Forty reducers a year need a shaft that runs at 300 rpm with 92 N m, and with double that when the cart starts, either way round. From the middle of the case, its ball bearings, 30 x 62 x 16, have their inner faces 92 mm to each side. On the motor's side a left-hand helical wheel, 28 mm wide and centred at 58 mm, has a 32 mm bore with a 10 x 8 x 22 key. On the far side, centred at 61 mm, the shaft must drive an 81-tooth wheel of module 2, 46 mm wide, at 101 mm distance and 4.5:1. Loose spacers may fill the gaps beside the bearings. Oil splashes over all of it.

For 4.5:1 the pinion has 18 teeth and a root of 31.7 mm. It is one piece with the shaft, because no wall would be left round a bore.

The hob needs a way out on both sides. Toward the bearing the 30 mm journal already lies below the tooth roots. On the other side I turn a 31 mm neck, 16 mm long, before the shaft grows to 40 mm. That thick part ends as the shoulder for the gear wheel.

The pinion sits close to its bearing, which keeps bending low: about 180 N m with the end thrusts, or 58 MPa at the root and double at starting. Left-hand teeth match the gear wheel's hand, so the end thrusts partly cancel.

The teeth are 50 mm wide, 2 mm over their mate at each side. Flanks are case-hardened 16MnCr5; journals and gear seat are ground afterwards.

The part in CadQuery (millimetres):

```python
"""Second shaft."""

import math
import cadquery as cq

SECOND_KEY = (10, 8, 22, 5, 3.3)
K6 = 0.01
FIRST_STAGE = (1.5, 18, 90, 83, 58, 32, 28, 1)
SECOND_STAGE = (2, 18, 81, 101, -61, 50, 46, -1)
PRESSURE_ANGLE, BACKLASH = 20, 0.2  # each tooth is this much thinner
SECOND_BEARING = (30, 62, 16)
SECOND_SEAT = 32
SHOULDER_Z = 92
HOB_RUN_OUT = 16


def tan(degrees):
    return math.tan(math.radians(degrees))


def turned(profile):
    """A round piece from its (radius, z) outline."""
    return cq.Workplane("XZ").polyline(profile).close().revolve(360, (0, 0, 0), (0, 1, 0))


def shaft_profile(start, steps):
    """Outline of a stepped shaft; a step is (diameter, z of its end, lead-in chamfer)."""
    points, sizes = [(0, start)], [0, *[step[0] for step in steps], 0]
    for k, (d, end, edge) in enumerate(steps):
        r = d / 2
        points += [(r - edge, start), (r, start + edge)] if edge and d > sizes[k] else [(r, start)]
        points += [(r, end - edge), (r - edge, end)] if edge and d > sizes[k + 2] else [(r, end)]
        start = end
    return [*points, (0, start)]


def shaft_keyway(key, diameter, z):
    """The room of a closed keyway on the +X side of a shaft."""
    return (
        cq.Workplane("YZ", origin=(diameter / 2 - key[3], 0, z))
        .slot2D(key[2], key[0], 90)
        .extrude(key[1])
    )


def shaft(start, steps, keyways):
    part = turned(shaft_profile(start, steps))
    for keyway in keyways:
        part = part.cut(shaft_keyway(*keyway))
    return part


def helix_angle(stage):
    return math.degrees(math.acos(stage[0] * (stage[1] + stage[2]) / 2 / stage[3]))


def gear_sizes(stage, pinion):
    """Teeth, pitch radius, width and helix angle (right-handed if positive) of a stage's pinion or wheel."""
    teeth = stage[1] if pinion else stage[2]
    return teeth, stage[3] * teeth / (stage[1] + stage[2]), stage[5] if pinion else stage[6], helix_angle(stage) * stage[7] * (1 if pinion else -1)


def tip_diameter(stage, pinion):
    return 2 * (gear_sizes(stage, pinion)[1] + stage[0])


def twist(stage, pinion):
    """Degrees by which the teeth wind over the gear's width."""
    _, pitch, width, helix = gear_sizes(stage, pinion)
    return math.degrees(width * tan(helix) / pitch)


def helical_teeth(stage, pinion):
    """A toothed cylinder about the middle of its mesh; a tooth starts on +X at its lower end."""
    teeth, pitch, width, helix = gear_sizes(stage, pinion)
    pressure = math.atan(tan(PRESSURE_ANGLE) / math.cos(math.radians(helix)))
    base, tip, root = pitch * math.cos(pressure), pitch + stage[0], pitch - 1.25 * stage[0]

    def polar(r, angle):
        return r * math.cos(angle), r * math.sin(angle)

    def flank(r, side, turn):
        roll = math.acos(min(base / r, 1))
        half = (math.pi / teeth - BACKLASH / pitch) / 2 + math.tan(pressure) - pressure - math.tan(roll) + roll
        return polar(r, turn + side * half)

    radii = [root, (root + pitch) / 2, pitch, (pitch + tip) / 2, tip]
    step = 2 * math.pi / teeth
    section = cq.Workplane("XY", origin=(0, 0, stage[4] - width / 2)).moveTo(*flank(root, -1, 0))
    for k in range(teeth):
        turn = k * step
        section = (
            section.spline([flank(r, -1, turn) for r in radii[1:]], includeCurrent=True)
            .threePointArc(polar(tip, turn), flank(tip, 1, turn))
            .spline([flank(r, 1, turn) for r in reversed(radii[:-1])], includeCurrent=True)
            .threePointArc(polar(root, turn + step / 2), flank(root, -1, turn + step))
        )
    return section.close().twistExtrude(width, twist(stage, pinion))


def mesh_ends(stage, pinion):
    half = gear_sizes(stage, pinion)[2] / 2
    return stage[4] - half, stage[4] + half


def pinion_step(stage):
    return tip_diameter(stage, True), mesh_ends(stage, True)[1], 0


PINION_2 = mesh_ends(SECOND_STAGE, True)
GEAR_1 = mesh_ends(FIRST_STAGE, False)
SECOND_SHAFT = (-SHOULDER_Z - SECOND_BEARING[2],
                [(SECOND_BEARING[0] + K6, PINION_2[0], 0.5), pinion_step(SECOND_STAGE), (31, PINION_2[1] + HOB_RUN_OUT, 0), (40, GEAR_1[0], 0.5),
                 (SECOND_SEAT + 0.03, GEAR_1[1] - 1, 0.3), (SECOND_BEARING[0] + K6, SHOULDER_Z + SECOND_BEARING[2], 0.5)],
                [(SECOND_KEY, SECOND_SEAT, FIRST_STAGE[4])])


def pinion_shaft(stage, start, steps, keyways):
    """The pinion is cut from the shaft itself."""
    blank = (
        cq.Workplane("XY", origin=(0, 0, mesh_ends(stage, True)[0]))
        .circle(tip_diameter(stage, True))
        .extrude(stage[5])
    )
    return shaft(start, steps, keyways).cut(blank).union(helical_teeth(stage, True))


result = pinion_shaft(SECOND_STAGE, *SECOND_SHAFT)
```
